The last gear of a small robot's wheel drive turns the 4 mm steel axle: 0.09 N m in lasting use, 0.45 N m when the motor stalls. Take its inboard end as the datum. A 20-tooth brass pinion, module 0.5, 20° pressure angle, drives it at 18 mm between centres for a ratio of 2.6; the pinion's teeth lie from 5.5 to 13 mm. On the pinion's shaft also turns a wheel 27 mm across, from 1.5 to 5.5 mm, which must not touch. The axle has a flat 4 mm long and 0.5 mm deep, centred at 17.5 mm, and is slid in by hand. The frame leaves 22.1 mm between its thrust faces. Twenty a year, greased at assembly.

The ratio asks for 52 teeth, 26 mm at the pitch line. A stall puts 0.45 / 0.013 = 35 N on them. Acetal teeth 6 mm wide then see about 28 MPa at the root, and only a fifth of that in lasting use.

The teeth start at 7 mm, which leaves 1.5 mm beside the neighbouring wheel. That wheel also reaches over this gear's body: 18 − 13.5 = 4.5 mm from the axle's centre. So the first 7 mm is a slim nose, 7 mm across, with 1 mm to spare, and it still bears on the inboard thrust face.

At the other end a hub 19 mm across and 8.5 mm long holds an M3 set screw over the axle's flat. It is that thick to give the thread 7.5 mm in soft material.

I turn it from bar, hob it and tap it. The 4.03 mm bore slides on by hand with little wobble.

The model, in build123d:

```python
"""Axle gear."""

import math
from build123d import *

LEAD_IN = 0.3  # at the mouths of the bores
SET_SCREW_D = 3
DISC_Y = 66.5  # from the robot's middle to the inner face of the road wheel's disc
HUB_D, HUB_T = 19, 7
HUB_BORE_D = 4.03  # the gear slides on the axle by hand
AXLE_FLATS = (36.5, DISC_Y - HUB_T / 2)
DRIVE_Y = 30
MODULE, PRESSURE_ANGLE, BACKLASH = 0.5, 20, 0.08
SPUR_Z = 52
AXLE_GEAR_W, AXLE_GEAR_Y = 6, 11
GEAR_NOSE_L, GEAR_HUB_L = 7, 8.5  # the nose keeps its teeth clear of the spur wheel
AXLE_GEAR_L = GEAR_NOSE_L + AXLE_GEAR_W + GEAR_HUB_L
GEAR_BOSS_D = 7
LOW = (Align.CENTER, Align.CENTER, Align.MIN)
HIGH = (Align.CENTER, Align.CENTER, Align.MAX)
X, Y, Z = Vector(1, 0, 0), Vector(0, 1, 0), Vector(0, 0, 1)


def at(origin, z=Z, x=None):
    """The place whose z and x axes point these ways."""
    return Plane(origin, x_dir=x if x is not None else Y if abs(Vector(z).Y) < 0.5 else X, z_dir=z).location


def teeth(count, helix=0):
    """Involute outline with a tooth on +x."""
    pitch_r = MODULE * count / 2 / math.cos(math.radians(helix))
    base_r, root_r, tip_r = pitch_r * math.cos(math.radians(PRESSURE_ANGLE)), pitch_r - 1.25 * MODULE, pitch_r + MODULE

    def involute(r):
        angle = math.acos(min(base_r / r, 1))
        return math.degrees(math.tan(angle) - angle)

    half = 90 / count - math.degrees(BACKLASH / 2 / pitch_r) + involute(pitch_r)
    flank = [(root_r, half - involute(root_r) + math.degrees(0.2 * MODULE / root_r))]  # flared at the root
    flank += [(r, half - involute(r)) for r in ((root_r + pitch_r) / 2, pitch_r, tip_r)]
    with BuildSketch() as outline:
        with BuildLine():
            for k in range(count):
                rising, falling, following = [[(X * r).rotate(Axis.Z, 360 * n / count + side * angle) for r, angle in flank] for n, side in ((k, -1), (k, 1), (k + 1, -1))]
                Spline(rising)
                Line(rising[-1], falling[-1])
                Spline(falling)
                Line(falling[0], following[0])
        make_face()
    return outline.sketch


def bore(d, length, lead=LEAD_IN):
    """The room of a hole from z = 0 up, with a lead-in at both ends."""
    with BuildPart() as room:
        with BuildSketch(Plane.XZ):
            Polygon((0, 0), (d / 2 + lead, 0), (d / 2, lead), (d / 2, length - lead), (d / 2 + lead, length), (0, length), align=None)
        revolve(axis=Axis.Z)
    return room.part


SET_SCREW_Z = AXLE_FLATS[0] - DRIVE_Y + AXLE_GEAR_Y  # in the axle gear

with BuildPart() as gear:
    extrude(teeth(SPUR_Z).moved(Location(Z * GEAR_NOSE_L)), AXLE_GEAR_W)
    Cylinder(GEAR_BOSS_D / 2, GEAR_NOSE_L, align=LOW)
    with Locations(Z * AXLE_GEAR_L):
        Cylinder(HUB_D / 2, GEAR_HUB_L, align=HIGH)
    add(bore(HUB_BORE_D, AXLE_GEAR_L), mode=Mode.SUBTRACT)
    with Locations(at(Z * SET_SCREW_Z, X)):
        Cylinder(SET_SCREW_D / 2, HUB_D, align=LOW, mode=Mode.SUBTRACT)

result = gear.part
```
